Cover for the electronics at the back of a robot joint. Depot staff take it off for service, and hirers bang it against workpieces.

It closes a round aluminium housing, 138 outside and 128 inside, whose rim is cut at 10° to the square. Take the rim's centre as datum. Six lugs with M3 threads stand in the housing on a 112 circle, at 30°, 90° and so on from the rim's high side, each with its face 1.5 mm below the rim. A sponge gasket on the rim is squeezed to 1.4 mm. Plugs and leads need 12 mm above the datum, and the joint may be no more than 25 mm longer there.

Dust and splashes must stay out, also at the screws. The screws must stay tight for years. Two per robot, 600 a year.

ABS takes knocks without denting and moulds in colour. At 600 a year a plain two-part mould is reasonable, so the shape avoids side cores: the wall has 1.5° of draft, and the posts and their holes taper 0.6°.

The end is flat, 20 mm above the datum, with a 3 mm wall, which leaves 17 mm inside. Because the rim slants, the skirt is only about 6 mm deep on the high side and 31 on the other. The outer edge is rounded to 6 mm.

Plastic creeps under a screw head, so the clamp load mustn't pass through it. Each of the six posts has a 4.44 mm hole for a pressed-in brass sleeve, 4.5 across and 5 long, which stands on the lug. The post ends 0.8 mm short of the lug, which leaves room for a 1 mm O-ring round the sleeve. The screw heads lie deep in the posts.

CAD program (OpenSCAD, mm):

```openscad
/* Shoulder cap. It lies upside down: the rim's centre is at z = -138.5 and the flat end at z = -158.5. The rim's high side is at +x, where the housing's branch is. */

$fn = 96;
eps = 0.01;

squeezed = 0.8;  // an O-ring's groove is this part of its cord deep
fine_cord = 1;
gap = 1.5;  // between a housing's front and the next link
slant = 10;  // of the parting between housing and cap
cap_draft = 1.5;
gasket_gap = 1.4;
post_blend = 0.8;

// the brass sleeves that the cap screws clamp: outside, length, and interference of the knurl
limiter = 4.5;
limiter_long = 5;
limiter_grip = 0.06;

barrel = 138;
out = 86;
cap = 80;
band = 12;
skirt = 20;
corner = 6;
cap_circle = 112;
cap_angles = [30, 90, 150, 210, 270, 330];
counterbore = 6;  // for the M3 cap screws
cap_wall = 3;

mid = gap + band / 2;  // middle of the band and its screws
cross_z = mid - out;  // where the branch's axis crosses
end = cross_z - cap;  // top of the cap
roof = end + cap_wall;
post_d = counterbore + 2.6;
post_slope = tan(0.6);

function rim_z(x) = end + skirt - x * tan(slant);

// Where the cap's posts stand on the housing.
function lug(a) =
    let (x = cap_circle / 2 * cos(a), y = cap_circle / 2 * sin(a))
    [x, y, round((rim_z(x) + 1.5) * 10) / 10];

function arc(centre, r, from, to, steps) =
    [for (i = [0 : steps])
        let (a = from + (to - from) * i / steps)
        centre + r * [cos(a), sin(a)]];

// The cap's outer shape, or the room in it, before the slanted rim is cut.
module cap_body(wall = 0) {
    deep = skirt + barrel / 2 * tan(slant);
    slope = tan(cap_draft);
    low = end + wall;
    top = end + deep + 10;
    r_low = barrel / 2 - wall - (deep - wall) * slope;
    r_top = barrel / 2 - wall + 10 * slope;
    r = corner - wall;
    centre = [r_low + r * slope - r / cos(cap_draft), low + r];

    rotate_extrude($fn = 288)
        polygon(concat(
            [[0, low]],
            arc(centre, r, -90, -cap_draft, 24),
            [[r_top, top], [0, top]]
        ));
}

// Everything beyond the slanted rim.
module beyond_rim() {
    translate([0, 0, rim_z(0)])
        rotate([0, slant, 0])
            translate([-barrel, -barrel, -gasket_gap])
                cube([2 * barrel, 2 * barrel, barrel]);
}

// One of the cap's posts, over a lug at z. Its limiter stands on the lug, and the O-ring round that lies between lug and post.
module post(z) {
    r = post_d / 2 - 0.2;
    foot = z - squeezed * fine_cord;
    root = r + (foot - roof) * post_slope;

    rotate_extrude()
        polygon(concat(
            [[0, foot], [r, foot]],
            arc([root + post_blend, roof + post_blend], post_blend, 180, 270, 12),
            [[root + post_blend, roof - 0.5], [0, roof - 0.5]]
        ));
}

module post_hole(z) {
    r = counterbore / 2 - 0.1;
    hole = (limiter - limiter_grip) / 2;
    foot = z - squeezed * fine_cord;
    floor_z = z - limiter_long;

    rotate_extrude()
        polygon([
            [0, foot + eps],
            [hole, foot + eps],
            [hole, floor_z],
            [r, floor_z],
            [r + (floor_z - end + 1) * post_slope, end - 1],
            [0, end - 1]
        ]);
}

// Flat moulded cap, deepest on the side away from the branch.
module make_cap() {
    difference() {
        union() {
            difference() {
                cap_body();
                cap_body(cap_wall);
                beyond_rim();
            }
            for (a = cap_angles) {
                p = lug(a);
                translate([p.x, p.y, 0]) post(p.z);
            }
        }
        for (a = cap_angles) {
            p = lug(a);
            translate([p.x, p.y, 0]) post_hole(p.z);
        }
    }
}

make_cap();
```
